Two stubs stand on the flat deck of our vacuum pump: the inlet, and the air valve that users turn by hand with up to 0.5 N·m. Each needs a plate that holds it down and stops it turning. I want one part for both, so 4,000 a year.

Measure from the stub's axis and the deck. A 27.8 mm collar stands 0.1 mm proud of the deck. On it is a key, 21 mm across and 3 mm high, with one flat 9.25 mm behind the axis. The inlet carries a 30 mm flange higher up, so the plate must come in from the rear. M4 threads in the deck lie 11.5 mm fore and aft and 15 mm to each side.

A boss of the handle, 13 mm across, stands 23 mm to one side: left of one stub, right of the other. From 3.6 mm up it widens to 18 mm. Room is 16 mm fore and aft and 20 mm to each side. Water vapour and oil may reach it.

A closed ring would not pass the inlet's 30 mm flange, so the plate is a fork that slides in round the key. All its functions lie in a flat outline, which I laser-cut from 3 mm stainless 304 and tumble. It needs no coating against damp, and 3 mm matches the key and stays under the widened boss.

The plate is 31 × 38 mm. Its slot is 21.3 mm wide, so the arms overlap the collar by about 3 mm each side. As the collar stands 0.1 mm proud, the four screws press on the stub and not on the deck.

The slot ends square, 9.4 mm from the axis. With 0.15 mm to the key's flat, a stub can turn about 2° before it stops. At 0.5 N·m the flat's corner then pushes with 500 / 4.7 = 106 N, on a web 6.1 mm wide.

A round notch of 7.2 mm radius clears the handle's boss. It is on one side only, but a flat plate can be turned over, so the same part fits both stubs.

The model, in build123d:

```python
"""Clamping plate. A fork that holds a stub down by its collar and keeps it from turning

The origin is on the stub's axis at the plate's underside, 0.1 mm above the deck; X points to the rear.
"""

from build123d import *

PORT_Y = 46
HANDLE_SCREW_Y = 23
KEY_D = 21
KEY_FLAT = 9.25
FORK, FORK_PLAY, FORK_SCREWS = (31, 38, 3), 0.15, [(u, v) for u in (-11.5, 11.5) for v in (-15, 15)]  # the clamping plates
CUT = Mode.SUBTRACT

with BuildPart() as plate:
    with BuildSketch() as outline:
        Rectangle(*FORK[:2])
        with Locations((KEY_FLAT + FORK_PLAY - FORK[0] / 2, 0)):
            Rectangle(FORK[0], KEY_D + 2 * FORK_PLAY, mode=CUT)
        with Locations((0, HANDLE_SCREW_Y - PORT_Y)):  # clears the handle's boss
            Circle(7.2, mode=CUT)
        fillet(outline.vertices(), 2)
        with Locations(*FORK_SCREWS):
            Circle(2.25, mode=CUT)
    extrude(amount=FORK[2])

result = plate.part
```
